On each side of a sloping mortar belt, the gap between belt and side plate must be sealed while the belt runs.

From the lower roller's axis, forward and up, in mm:

- The upper roller's axis is at (322, 160). It slides level, up to 12 back or 8 forward, to tighten the belt. The belt's outer surface runs at radius 55 round both.
- The belt's edge is 3 from the side plate.
- The plate's top is at 160, and at 214 forward of 119. A cover strip lies at 218 over the front.
- M6 threads in the plate: (-8, 142), (107, 142), (177, 184). A 2 mm steel bar lies under the first two screw heads, an 18 mm washer under the third.
- A 14 mm rod passes at (39, 142). An M8 nut sits on the plate at (142, 197).
- A rear seal faces -55. Above 67, a bracket reaches forward to -30.
- Belt speed 0.08 m/s; abrasive mortar at up to 7 kPa.
- 600 a year.

The seal has to follow a moving belt and wear slowly, so it is natural rubber, 10 mm thick, lying flat on the side plate. It covers the 3 mm gap and 7 mm of the belt's edge. Cut from flat sheet it needs no mould, and the same piece turned over fits the other side.

The lower edge follows the belt's outer surface, 0.3 mm inside it, so the rubber starts with light pressure. It runs from the upper roller back round the lower one to the rear seal, and is stepped to pass under the bracket. Its tip reaches down to 8 above the lower axis. If it stopped at 16, it would leave a wedge up to 2.4 mm wide open between belt and rear seal, through which mortar could reach the 3 mm gap. At 8 the tip is still 0.9 mm wide, and the 0.6 mm left open is narrow enough for sand to choke. The top follows the side plate and ends 1 mm under the cover strip.

Every opening is an upright slot with 6 mm of travel: three for the screws, one for the rod and one for the nut. As the edge wears, the skirt is loosened and pushed down again. The screws start 2 mm up from the lower end of this travel, so the skirt can go down 4 mm. That closes 3.6 mm on the slope, but little at the back of the lower roller, where the belt stands nearly upright. Once mortar comes through there, or the slots are used up, the skirt is replaced.

The skirt is also reset each time the belt is tightened: every 1 mm that the upper roller goes forward takes the belt 0.45 mm away from the rubber there. At the full 8 mm that is 3.6 mm, or 4 mm straight down. The skirt is tilted to follow, and the front screw, two thirds of the way up the slope, then needs 2.7 mm of travel. Slots of 4 mm with the screws in the middle would give it only 2 mm, and wear needs some of that. So every slot is 2 mm longer at the top: of the 4 mm that the skirt can go down, 1.3 mm is left for wear.

CAD program (build123d, mm):

```python
"""Belt skirt. Presses on the belt's edge from the upper roller (NOSE) back round the lower one (DRIVE) to the rear seal.

y runs forward and z up; the lower roller's axis is at y = 173, z = 268. x = 0 is the middle of the skirt's thickness."""

from math import asin, atan2, cos, degrees, dist, radians, sin
from build123d import *

CLEAR = {3: 3.4, 4: 4.5, 5: 5.5, 6: 6.6, 8: 9, 10: 11, 12: 13, 16: 18}  # clearance holes; 6.6 for M6 is ISO 273 medium
SETTING = (2, 4)  # how far up and down its slots let the skirt be set
TOP = 430
SIDE_T = 3
SHEET = 2
DECK = TOP - SHEET
CHASSIS_HIGH = 482
CHASSIS_STEP = 292
DRIVE_AT = (173, 268)
NOSE_AT = (495, 428)
ROLLER_D = 102
BELT_T = 4
BELT_SLOPE = degrees(atan2(NOSE_AT[1] - DRIVE_AT[1], NOSE_AT[0] - DRIVE_AT[0]))
BELT_SPAN, BELT_R = dist(DRIVE_AT, NOSE_AT), ROLLER_D / 2 + BELT_T
BULKHEAD_Y = 110
BULKHEAD_EAR = (33, 335, 425)
SEAL_T = 5
SEAL_PRESS = 0.3
TIE_AT = (212, 410)
TIE_D = 14
SKIRT_T = 10
SKIRT_TIP_Z = 276  # deep in the wedge between belt and rear seal
SKIRT_SCREWS = ((165, 410), (280, 410), (350, 452))
LEVER_AT = (315, 465)


def turned(point, angle, origin=(0, 0)):
    """A point turned by angle and then moved to origin."""
    c, s = cos(radians(angle)), sin(radians(angle))
    return origin[0] + point[0] * c - point[1] * s, origin[1] + point[0] * s + point[1] * c


def on_belt(along, off):
    """A point along the line of the two rollers, and off above it."""
    return turned((along, off), BELT_SLOPE, DRIVE_AT)


def loop_outline(a, ra, b, rb):
    """The outline round two circles."""
    line, lean = degrees(atan2(b[1] - a[1], b[0] - a[0])), degrees(asin((rb - ra) / dist(a, b)))
    upper, lower = line + 90 + lean, line - 90 - lean
    with BuildSketch() as outline:
        with BuildLine():
            ThreePointArc(*[turned((ra, 0), angle, a) for angle in (upper, line + 180, lower)])
            Line(turned((ra, 0), lower, a), turned((rb, 0), lower, b))
            ThreePointArc(*[turned((rb, 0), angle, b) for angle in (lower, line, upper)])
            Line(turned((rb, 0), upper, b), turned((ra, 0), upper, a))
        make_face()
    return outline.sketch


seal, ear, step, front = BULKHEAD_Y + SIDE_T + SEAL_T, BULKHEAD_Y + BULKHEAD_EAR[0], BULKHEAD_EAR[1], on_belt(BELT_SPAN, BELT_R)[0]
with BuildPart() as skirt:
    with BuildSketch(Plane.YZ):
        Polygon((seal, SKIRT_TIP_Z), (DRIVE_AT[0], SKIRT_TIP_Z), (front, NOSE_AT[1]), (front, CHASSIS_HIGH + 3), (CHASSIS_STEP, CHASSIS_HIGH + 3), (CHASSIS_STEP, DECK),
                (ear, DECK), (ear, step), (seal, step), align=None)
        add(loop_outline(DRIVE_AT, BELT_R - SEAL_PRESS, NOSE_AT, BELT_R - SEAL_PRESS), mode=Mode.SUBTRACT)
        for d, places in ((CLEAR[6] + 1, SKIRT_SCREWS), (TIE_D + 0.5, (TIE_AT,)), (20, (LEVER_AT,))):
            with Locations(*[(y, z + (SETTING[1] - SETTING[0]) / 2) for y, z in places]):
                SlotCenterToCenter(sum(SETTING), d, rotation=90, mode=Mode.SUBTRACT)
    extrude(amount=SKIRT_T / 2, both=True)

result = skirt.part
```
